On the landing gear of a spraying drone, a 20 mm cross brace meets a 25 mm leg tube, and this piece is one half of the joint between them. Both tube axes lie in one plane, which is also the parting plane toward the opposite half, a mirror image. The leg leans 10 degrees from square to the brace. The brace ends 17 mm from the leg's axis and has a 4.5 mm cross hole 44 mm from it. A hard landing with a full tank pulls or pushes along the brace with about 550 N. The joint gets mud, spray chemicals and water, and must come apart for a bent leg. We need 1,200 of this hand a year.

A saddle on two crossing tubes is awkward to machine and easy to mould, so it is injection-moulded in PA6-GF30, open toward the parting plane.

The half stops 0.2 mm short of that plane. With its partner this leaves a 0.4 mm gap, so the screws grip the tubes before the halves meet. The saddle runs 66 mm along the leg and reaches 56 mm from the leg's axis along the brace, with 3 mm walls. A flat 3 mm web fills the corners and carries one M4 screw on each side of the brace.

Friction alone should not hold the brace. A third M4 passes through it and through a small flat-topped boss. At 550 N the screw presses on two nylon walls of 3.5 x 4 mm with 20 MPa. A flat land at the brace end takes the gate.

The part in OpenSCAD (millimetres):

```openscad
// Brace clamp.

$fn = 96;

CLEARANCE = 4.5;  // M4
SKID_D = 25;
BRACE_D = 20;
LEG_LEAN = 10;
CLAMP_WALL = 3;
CLAMP_HALF = 33;
CLAMP_REACH = 56;
CLAMP_GAP = 0.4;
CLAMP_SCREWS = [[25, 19], [18, -19]];
BRACE_SCREW = 44;

hand = 1;
eps = 0.01;

module along_leg() {
    rotate([0, 0, -hand * LEG_LEAN]) rotate([-90, 0, 0]) children();
}

module along_brace() {
    rotate([0, 90, 0]) children();
}

// A solid rod with tapered ends, which run on by eps inside the later bore.
module saddle(d, start, end) {
    taper = 1.5;
    tip = d / 2 - eps * CLAMP_WALL / taper;
    rotate_extrude()
        polygon([
            [0, start - eps],
            [tip, start - eps],
            [d / 2 + CLAMP_WALL, start + taper],
            [d / 2 + CLAMP_WALL, end - taper],
            [tip, end + eps],
            [0, end + eps]
        ]);
}

module web() {
    corners = [[8, 29], [27, 26], [52, 6], [52, -6], [17, -28], [0, -31]];
    linear_extrude(CLAMP_GAP / 2 + CLAMP_WALL)
        offset(r = 6) offset(delta = -6)
            polygon([for (p = corners) [p[0], hand * p[1]]]);
}

module clamp_skin() {
    land = BRACE_D + 2 * CLAMP_WALL + 1;
    difference() {
        union() {
            along_leg() saddle(SKID_D, -CLAMP_HALF, CLAMP_HALF);
            along_brace() saddle(BRACE_D, 0, CLAMP_REACH);
            web();
            // the gate's land
            translate([CLAMP_REACH - 3, -land / 2, 0])
                cube([3, land, CLAMP_WALL - 0.5]);
            translate([BRACE_SCREW, 0, BRACE_D / 2 + 1])
                cylinder(h = 5, r1 = 5.5, r2 = 5, center = true);
        }
        // everything below the clamping gap
        translate([-50, -50, -50])
            cube([150, 100, 50 + CLAMP_GAP / 2]);
    }
}

difference() {
    clamp_skin();
    along_leg() cylinder(h = 100, d = SKID_D, center = true);
    along_brace() cylinder(h = 100, d = BRACE_D);
    for (p = concat(CLAMP_SCREWS, [[BRACE_SCREW, 0]]))
        translate([p[0], hand * p[1], 0])
            cylinder(h = 20, d = CLEARANCE);
}
```
